When a generator set hangs from a crane, slings that lean inward push its two rear lifting eyes toward each other, and a member across the canopy must keep them apart. It is welded between two upright end plates, 66 wide and 771 apart, and its ends rest on level ledges that reach 6 under them; measured up from these ledges, each plate carries two M8 weld nuts at 23, 30 apart and standing 6.5 inward, and the sling pulls at 89. Each eye is designed for 4,700 N upward, so with slings 30° off the vertical the push is 4,700 x tan 30° = 2,700 N; the roof's underside lies at 46.5, its foam leaves a gap of 76, and 1,200 are built a year.

The push acts well above the member, so it bends it as well as compressing it. A channel with its open side down suits both: S235, 3 thick, laser-cut, bent twice, welded to its end plates and powder-coated.

It is 60 wide and 43 high. That leaves 8 to the foam on each side and 3.5 under the roof, and the end plates stand 3 proud of each leg for a fillet weld. Between the legs there is 54, enough for the two weld nuts.

The section's centre lies 29 above the ledges, so the lever is 89 - 29 = 60. With a second moment of about 80,000 mm⁴, the legs' lower edges see 2,700 x 60 x 29 / 80,000 = 59 MPa, a quarter of the yield stress. The compression itself is only 2,700 / 408 = 7 MPa.

The legs' edges stand directly on the ledges, which hold the strut at its height while the eyes are bolted on.

The model, in build123d:

```python
"""Lifting strut. Rests on the two ledges and takes the inward pull of slings on the rear eyes.

Drawn in its place in the set: z is up from the ground, with the ledges at z = 1157; the strut lies along y, its middle at x = 1322, y = 0.
"""

from collections import namedtuple
from math import radians, tan
from build123d import *

HALF = 400
SKIN = 1.5
INNER = HALF - SKIN
BRACKET = 3
BEND_R = {1: 1, 1.5: 2, 2: 2, 3: 3, 4: 5, 5: 6, 6: 8}  # inside radius by thickness
WALL_TOP = 1200
HINGE_SEAM = 499
LATCH_SEAM = 1301
GAP = 1.5
EYE_X = (460, 1322)
EYE_W = 60
DOUBLER_T = 4
STRUT_END_T = 5
DOOR_Z = 710
Door = namedtuple("Door", "width height hinge_z latch_x")
SIDE_DOOR = Door(LATCH_SEAM - HINGE_SEAM, 880, 310, 723)
HEADER_Z = DOOR_Z + SIDE_DOOR.height / 2 + 2 * GAP
HEADER_T = 4
STRUT_HALF = INNER - DOUBLER_T - HEADER_T - STRUT_END_T
X, Y, Z = Vector(1, 0, 0), Vector(0, 1, 0), Vector(0, 0, 1)


def centred(size, mid=0):
    return mid - size / 2, mid + size / 2


def across(axis, at):
    """The sketch plane square to an axis: (y, z) across X, (x, z) across Y, (x, y) across Z."""
    return Plane.YZ.offset(at) if axis == X else Plane.XZ.offset(-at) if axis == Y else Plane.XY.offset(at)


def prism(axis, face, span, mode=Mode.ADD):
    extrude(across(axis, span[0]) * face, amount=span[1] - span[0], dir=axis, mode=mode)


def rounded(points, radii):
    """Edges along points, each corner rounded by its radius."""
    points = [Vector(p) for p in points]
    edges, last = [], points[0]
    for a, b, c, r in zip(points, points[1:], points[2:], radii):
        come, go = (b - a).normalized(), (c - b).normalized()
        back = r * tan(radians(come.get_angle(go)) / 2)
        edges.append(Edge.make_line(last, b - come * back))
        last = b + go * back
        if r:
            edges.append(Edge.make_tangent_arc(b - come * back, come, last))
    return [*edges, Edge.make_line(last, points[-1])]


def fold(axis, line, t, span, r=None):
    """Folded sheet: t thick to the left of line, with bends of inside radius r, extruded."""
    r, line = r or BEND_R[t], [Vector(p) for p in line]
    lefts = [Z.cross(b - a).normalized() for a, b in zip(line, line[1:])]
    other = [p + (a + b) * (t / (1 + a.dot(b))) for p, a, b in zip(line, [lefts[0], *lefts], [*lefts, lefts[-1]])]
    inward = [a.cross(b).Z > 0 for a, b in zip(lefts, lefts[1:])]
    edges = [*rounded(line, [r + t * i for i in inward]), Edge.make_line(line[-1], other[-1]),
             *rounded(other, [r + t * (not i) for i in inward]), Edge.make_line(line[0], other[0])]
    prism(axis, Face(Wire(edges)), span)


(front, back), low = centred(EYE_W, EYE_X[1]), HEADER_Z + HEADER_T
with BuildPart() as strut:
    fold(Y, [(back, low), (back, WALL_TOP), (front, WALL_TOP), (front, low)], BRACKET, centred(2 * STRUT_HALF))

result = strut.part
```
